Needed: the piston of a double-acting air cylinder, 1,000 a year, which also sets both ends of the stroke. All heights are in mm from the cylinder's floor, with the piston down.
- Cylinder: bore 40, ceiling at 22.9, stroke 8.9. The bore widens from 18.7 upward, and the seal must stay below that.
- Air enters below the piston through a 2.5 mm hole in the wall, centred at 3.2, and must not be blocked. Above, it enters at the rim.
- Rod: 12.465 diameter, its end at 10, held by an M6 × 12 cap screw from below.
- Seals: X-ring 34.59 × 2.62 on the outside, O-ring 12 × 1.5 on the rod.
- Switch magnets: two half rings, 39 outside, 32 inside, 2 thick.
- Pressure up to 8 bar on either side: 1,005 N up, 908 N down.

Ceiling less stroke fixes the height at 14 mm. Everything is round, so the piston is turned from 6061-T6, with rim, grooves and rod seat in one chucking to keep them concentric.

The rim is 39.6 mm, 0.2 mm clear of the bore all round; only the seal touches. Its groove, 35.6 mm in diameter, is centred 7.8 mm up. Raised, the groove's top edge reaches 9.4 + 8.9 = 18.3 mm, below the point where the bore widens.

An 18 mm foot stops on the floor and flares to 28 mm under the disc. The disc starts at 5 mm, above the air hole's top edge at 4.45 mm. On top, a boss 0.5 mm high stops on the ceiling and leaves a gap for air to spread across the face.

The screw head is sunk 6.2 mm, so it never strikes the floor. That leaves a 3.8 mm web under the rod. Closing at 8 bar, it carries 908 / (π × 10 × 3.8) = 7.6 MPa in shear.

CAD program (CadQuery, mm):

```python
"""Piston. Its foot and its boss are the stops of the stroke"""

import cadquery as cq

EDGE = 0.3
RING_GROOVE_W = 2  # for O-rings of 1.5 cord
GUIDE_D = 12.5
PISTON_D = 39.6
PISTON_H = 14
PISTON_FOOT_D = 18
PISTON_CONE_D = 28
PISTON_DISC_Z = 5
PISTON_BOSS_D = 20
PISTON_BOSS_H = 0.5
SEAL_GROOVE_D = 35.6  # squeezes the stretched ring by 15 %
SEAL_GROOVE_W = 3.2
SEAL_Z = 7.8
MAGNET_GROOVE_D = 32
MAGNET_GROOVE_W = 2.1
MAGNET_Z = 11.45
SOCKET_DEPTH = 4  # the stem's seat
SOCKET_GROOVE_D = GUIDE_D + 2.4
SOCKET_RING_Z = PISTON_H - SOCKET_DEPTH / 2 + 0.1
PISTON_HOLE_D = 6.6
PISTON_SEAT_D = 11
PISTON_SEAT_DEPTH = 6.2

rim, crown, seat = PISTON_D / 2, PISTON_H - PISTON_BOSS_H, PISTON_H - SOCKET_DEPTH
piston = (
    cq.Workplane("XZ")
    .polyline([
        (PISTON_SEAT_D / 2, 0), (PISTON_FOOT_D / 2, 0), (PISTON_CONE_D / 2, PISTON_DISC_Z), (rim - EDGE, PISTON_DISC_Z),
        (rim, PISTON_DISC_Z + EDGE), (rim, crown - EDGE), (rim - EDGE, crown), (PISTON_BOSS_D / 2 + PISTON_BOSS_H, crown),
        (PISTON_BOSS_D / 2, PISTON_H), (GUIDE_D / 2 + EDGE, PISTON_H), (GUIDE_D / 2, PISTON_H - EDGE), (GUIDE_D / 2, seat),
        (PISTON_HOLE_D / 2, seat), (PISTON_HOLE_D / 2, PISTON_SEAT_DEPTH), (PISTON_SEAT_D / 2, PISTON_SEAT_DEPTH),
    ])
    .close()
    .revolve(360, (0, 0), (0, 1))
)

seal_groove = (
    cq.Workplane("XY", origin=(0, 0, SEAL_Z - SEAL_GROOVE_W / 2))
    .circle(PISTON_D).circle(SEAL_GROOVE_D / 2).extrude(SEAL_GROOVE_W)
)
magnet_groove = (
    cq.Workplane("XY", origin=(0, 0, MAGNET_Z - MAGNET_GROOVE_W / 2))
    .circle(PISTON_D).circle(MAGNET_GROOVE_D / 2).extrude(MAGNET_GROOVE_W)
)
socket_groove = (
    cq.Workplane("XY", origin=(0, 0, SOCKET_RING_Z - RING_GROOVE_W / 2))
    .circle(SOCKET_GROOVE_D / 2).extrude(RING_GROOVE_W)
)

result = piston.cut(seal_groove).cut(magnet_groove).cut(socket_groove)
```
